One side wall of a pocket tool's handle; 200,000 a year, for rain and salt.

- Datum: implement axle. x runs to the jaw pivot, y to the handle's back, z from the handle's mid-plane. Inner face at z -6.8.
- 4.9 mm pins at (0, 0) and (92, 0), under 8.8 mm screw heads; a 2.5 mm screw with a 4.4 mm head at (8.2, 10.2).
- A plastic insert between the side walls takes the 2.5 mm screw. It fills the handle's back up to x 27.5, from y 7.7 to 15.
- A lock button, y 4.6 to 6.6, sticks out and travels between x 6.1 and 17.2.
- Lock tabs 2.8 x 1.5 mm at x 2.1 and 21.8, y 6.1 to 7.6.
- The hand presses the back with 150 N at x 24. A stop 1.2 mm thick, z -5.1 to -3.9, reacts with 610 N under the back at x 73 to 78, y 10.2. Its foot needs a seat at x 75.5 to 78.6, y -6.4.
- Jaws fold in through the back: keep it open from z 0 to -3.9.
- The saw alongside has a nail slot at x 31.6 to 48.2, y -4.4 to -2.2.

The plate needs a back that the hand can press and the stop can bear on, but it must leave the middle open. I press it from 1.2 mm stainless 420 strip and harden it.

A flange 67 mm long is bent in along the back, from just past the insert, and ends at z -4.1, clear of the jaws. A short tab bent from the front edge carries the stop's foot. Bends are 1.8 mm inside, 1.5 thicknesses, with reliefs at the ends of the flange.

Bending peaks at the stop: 150 N × 51.5 mm = 7.7 N m. The flat web alone, 13 mm high there, has 34 mm³, so it sees about 230 MPa.

A pad embossed 0.6 mm outward stiffens the sheet sideways. It is sunk again round the screws, so that their heads seat flat and stand out less.

The lock's slots have 0.2 mm of play or more. A scoop in the front edge, up to y -2.4, bares most of the saw's nail slot. Eight windows are pierced after forming, so that it doesn't distort them.

The part in FreeCAD (millimetres):

```python
"""Left rear plate."""

import math

import FreeCAD as App
import Part
from FreeCAD import Vector


def on(place, x, y):
    p = place.multVec(Vector(x, y, 0))
    return p.x, p.y


def box(x, y, length, width, radius):
    return [(x + i * length / 2, y + j * width / 2, radius) for i, j in ((-1, -1), (1, -1), (1, 1), (-1, 1))]


SPAN, BACK_Y, BACK_SLOPE = 92, 10.3, 3.7
INSIDE = 6.8  # half the room between the plates
SHEET, BEND_R, EMBOSS, COIN = 1.2, 1.8, 0.6, 0.2
BEND, SEAT = BEND_R + SHEET, INSIDE + SHEET
HOLLOW_INSET = 0.5  # keeps the sheet's thickness on the slopes of the emboss
BACK = App.Placement(Vector(SPAN, BACK_Y, 0), App.Rotation(Vector(0, 0, 1), -BACK_SLOPE))
FLANGE_FROM, FLANGE_TO = -64.4, 2.7
RELIEF = 1.7  # runs through the whole bend
TAB_FROM, TAB_TO, TAB_Y = 71.8, 79.2, -7.6
FLANGE_EDGE, TAB_EDGE = 4.1, 0.3  # z where the back flange and the bent tab end
BORE, SEAT_D = 5, 10.4
SMALL_SCREW, SMALL_HOLE, SMALL_SEAT_D = (8.2, 10.2), 2.7, 6
KNIFE_SIDE = [(16.5, -7.7, 4), (22.5, -2.4, 4), (38.5, -2.4, 4), (44, -7.7, 3), (67, -7.7, 4)]
SAW_SIDE = [(25.5, -7.7, 3), (30.5, -2.4, 4), (45, -2.4, 4), (48.5, -6.2, 2), (68, -6.2, 2)]
PLATE = [(70.2, TAB_Y + BEND, 0.8), (80.6, TAB_Y + BEND, 1), (82.2, -3.4, 0.6), (86.5, -7.9, 2), (96.7, -7.9, 3), (100.5, 0, 3), (97.2, 7.1, 2),
         (*on(BACK, FLANGE_FROM - RELIEF, -BEND), 0.6), (*on(BACK, FLANGE_FROM - RELIEF, 0), 0.6), (11, 15.7, 6)]
HEEL = [(-7.5, 13.1, 2), (-10.5, 2.8, 3), (-3.8, -7.7, 2)]
LANYARD_HEEL = [(2, 14.5, 1.5), (0.4, 10.4, 1), (-9, 8.4, 2)] + HEEL[1:]
PAD = [(14.8, -7.1, 2), (20, -1.6, 3), (81.2, -1.6, 4), (86.8, -7.3, 1.6), (96.3, -7.3, 2.4), (99.8, 0, 2.4), (96.7, 6.6, 1.6),
       (23.5, 11.5, 8), (10.5, 15, 3)]
PAD_HEEL = [(-7, 12.5, 1.6), (-9.8, 2.9, 2.4), (-3.5, -7.1, 1.6)]
PAD_LANYARD_HEEL = [(2.5, 13.9, 1.3), (0.9, 9.8, 1.3), (-8.5, 7.8, 1.6)] + PAD_HEEL[1:]
PANELS = [[(7.2, -0.9), (10.5, 2.6), (15.3, 2.6), (17.3, 0.1), (13.8, -3.6), (9.5, -3.6)],
          [(24.2, 3.7), (28.8, 8.7), (35.6, 8.4), (40, 3.7), (37.6, 1.4), (26.3, 1.4)],
          [(40, 6), (41.8, 7.9), (55, 7.1), (56.8, 5), (53.4, 1.4), (44, 1.4)],
          [(58.2, 3.6), (61.3, 6.8), (71.2, 5.9), (75.1, 1.4), (60.2, 1.4)],
          [(74.2, 5.5), (86.9, 5), (83.6, 1.4), (78, 1.4)]]
WINDOWS = [[(8.6, -0.8), (11, 1.6), (14.8, 1.6), (16, 0.1), (13.3, -2.6), (10, -2.6)],
           [(25.6, 3.6), (28, 6.1), (31.2, 2.4), (26.7, 2.4)],
           [(29.2, 7.7), (35.1, 7.4), (38.6, 3.7), (37.2, 2.4), (34, 2.4)],
           [(41.4, 6), (42.3, 6.8), (47.3, 6.6), (44, 3.2)],
           [(46.4, 2.4), (50.7, 6.3), (54.5, 6.1), (55.5, 5), (53, 2.4)],
           [(59.6, 3.6), (61.9, 5.9), (65, 2.4), (60.6, 2.4)],
           [(65.4, 5.3), (70.7, 4.9), (72.9, 2.4), (68.2, 2.4)],
           [(76.8, 4.3), (84.8, 4), (83.2, 2.4), (78.8, 2.4)]]
MARKS = [[(11.2, 7.9), (14.6, 11.8), (21.5, 10.2), (19.3, 8.1)], [(18.8, 3.6), (20.2, 4.9), (23.6, 4.9), (20.8, 1.8)],
         [(39.6, 0.7), (41.4, 2.8), (43.1, 0.7)]]
KNIFE_MARKS = [[(41.8, -3.2), (45, -3.2), (45, -6.6)]]
SAW_MARKS = [[(18, -5.6), (21, -2.3), (23.2, -5.6)], [(22.5, -2.3), (25.6, -2.3), (24, -4.2)],
             [(56.8, -2.3), (62.4, -2.3), (59.5, -5.1)], [(62, -4.8), (65, -2.3), (69.8, -2.3), (67, -4.8)]]
SLIDE_Y = 4.6
SLIDE_T = 1.5
BUTTON_T = 2
SLOT_X = 11.1
SLOT_L = 13.2
STOP_Y = SLIDE_Y + SLIDE_T
STOP_T = 1.5
STOP_TABS = [(2.1, 2.8), (21.8, 2.8)]  # middle, width
TAB_PLAY = 0.2  # it lies on the -x and -y sides of the tabs: the loaded lock pushes them toward +x and +y
PLATE_HOLES = [((0, 0), BORE), ((SPAN, 0), BORE), (SMALL_SCREW, SMALL_HOLE)]
PLATE_OPENINGS = ([[(*c, 0.4) for c in window] for window in WINDOWS] + [box(SLOT_X, SLIDE_Y + BUTTON_T / 2, SLOT_L, BUTTON_T + 0.2, 1)]
                  + [box(x - TAB_PLAY / 2, STOP_Y + (STOP_T - TAB_PLAY) / 2, width + TAB_PLAY + 0.04, STOP_T + TAB_PLAY + 0.04, 0.15) for x, width in STOP_TABS])


def path(corners, z=0, radius=0):
    """A face at z with its outline through the corners, rounded where they have a radius; radius rounds them all."""
    points = [Vector(c[0], c[1], z) for c in corners]
    rounds = []
    for i, (corner, p) in enumerate(zip(corners, points)):
        r = corner[2] if len(corner) > 2 else radius
        a = (points[i - 1] - p).normalize()
        b = (points[(i + 1) % len(points)] - p).normalize()
        half = a.getAngle(b) / 2
        reach = r / math.tan(half)
        middle = p + (a + b).normalize() * (r / math.sin(half) - r)
        rounds.append((r, p + a * reach, middle, p + b * reach))

    edges = []
    last = rounds[-1][3]
    for r, start, middle, end in rounds:
        edges.append(Part.makeLine(last, start))
        if r:
            edges.append(Part.Arc(start, middle, end).toShape())
        last = end
    return Part.Face(Part.Wire(edges))


def edges_at(shape, z):
    """The edges that lie flat at height z."""
    return [e for e in shape.Edges if abs(e.CenterOfMass.z - z) < 0.01]


def flange(x0, x1, thick, radius, height):
    """A flange along x, its outside on y = 0, bent down from a sheet whose top is z = 0 and which lies toward -y."""
    out = radius + thick
    profile = [(-out - 0.1, 0), (0, 0, out), (0, -height), (-thick, -height), (-thick, -thick, radius), (-out - 0.1, -thick)]
    solid = path(profile).extrude(Vector(0, 0, x1 - x0))
    # turns the profile's x, y and normal to y, z and x
    solid.Placement = App.Placement(Vector(x0, 0, 0), App.Rotation(Vector(1, 1, 1), 120))
    return solid


def emboss(lanyard, z, inset):
    """The raised pad of a side plate, with its sunk panels and screw seats; inset gives its hollow side.

    The slopes rise from z; below it the pad has a straight foot.
    """
    pad = path(PAD + (PAD_LANYARD_HEEL if lanyard else PAD_HEEL), z - EMBOSS)
    if inset:
        pad = pad.makeOffset2D(-inset)
    pad = pad.extrude(Vector(0, 0, 2 * EMBOSS))
    pad = pad.makeChamfer(EMBOSS, edges_at(pad, z + EMBOSS))

    sunk = []
    for panel in PANELS:
        field = path(panel, z, 1)
        if inset:
            field = field.makeOffset2D(inset)
        field = field.extrude(Vector(0, 0, 2 * EMBOSS))
        sunk.append(field.makeChamfer(EMBOSS, edges_at(field, z)))
    for (x, y), d in (((0, 0), SEAT_D), ((SPAN, 0), SEAT_D), (SMALL_SCREW, SMALL_SEAT_D)):
        sunk.append(Part.makeCone(d / 2 + inset - EMBOSS, d / 2 + inset, EMBOSS, Vector(x, y, z)))
    return pad.cut(sunk)


def plate_outline(knife, lanyard):
    return (KNIFE_SIDE if knife else SAW_SIDE) + PLATE + (LANYARD_HEEL if lanyard else HEEL)


def plate_marks(knife):
    """The shallow coined fields that carry on the pattern of the windows."""
    marks = []
    for z, fields in ((SEAT + EMBOSS, MARKS), (SEAT, KNIFE_MARKS if knife else SAW_MARKS)):
        for field in fields:
            marks.append(path(field, z, 0.4).extrude(Vector(0, 0, -COIN)))
    return marks


knife = False
lanyard = False

plate = path(plate_outline(knife, lanyard), INSIDE).extrude(Vector(0, 0, SHEET))
plate = plate.fuse(
    flange(FLANGE_FROM, FLANGE_TO, SHEET, BEND_R, SEAT - FLANGE_EDGE)
    .rotated(Vector(0, 0, 0), Vector(0, 0, 1), -BACK_SLOPE)
    .translated(Vector(SPAN, BACK_Y, SEAT))
)
plate = plate.fuse(
    flange(-TAB_TO, -TAB_FROM, SHEET, BEND_R, SEAT - TAB_EDGE)
    .rotated(Vector(0, 0, 0), Vector(0, 0, 1), 180)
    .translated(Vector(0, TAB_Y, SEAT))
)
plate = plate.fuse(emboss(lanyard, SEAT, 0)).removeSplitter()
plate = plate.cut(emboss(lanyard, INSIDE, HOLLOW_INSET))
plate = plate.cut(plate_marks(knife))

openings = []
for opening in PLATE_OPENINGS:
    openings.append(path(opening, INSIDE).extrude(Vector(0, 0, SHEET + EMBOSS)))
for (x, y), d in PLATE_HOLES:
    openings.append(Part.makeCylinder(d / 2, SHEET + EMBOSS, Vector(x, y, INSIDE)))
plate = plate.cut(openings).removeSplitter()

if not knife:
    plate = plate.mirror(Vector(0, 0, 0), Vector(0, 0, 1))

result = plate
Part.show(result)
```
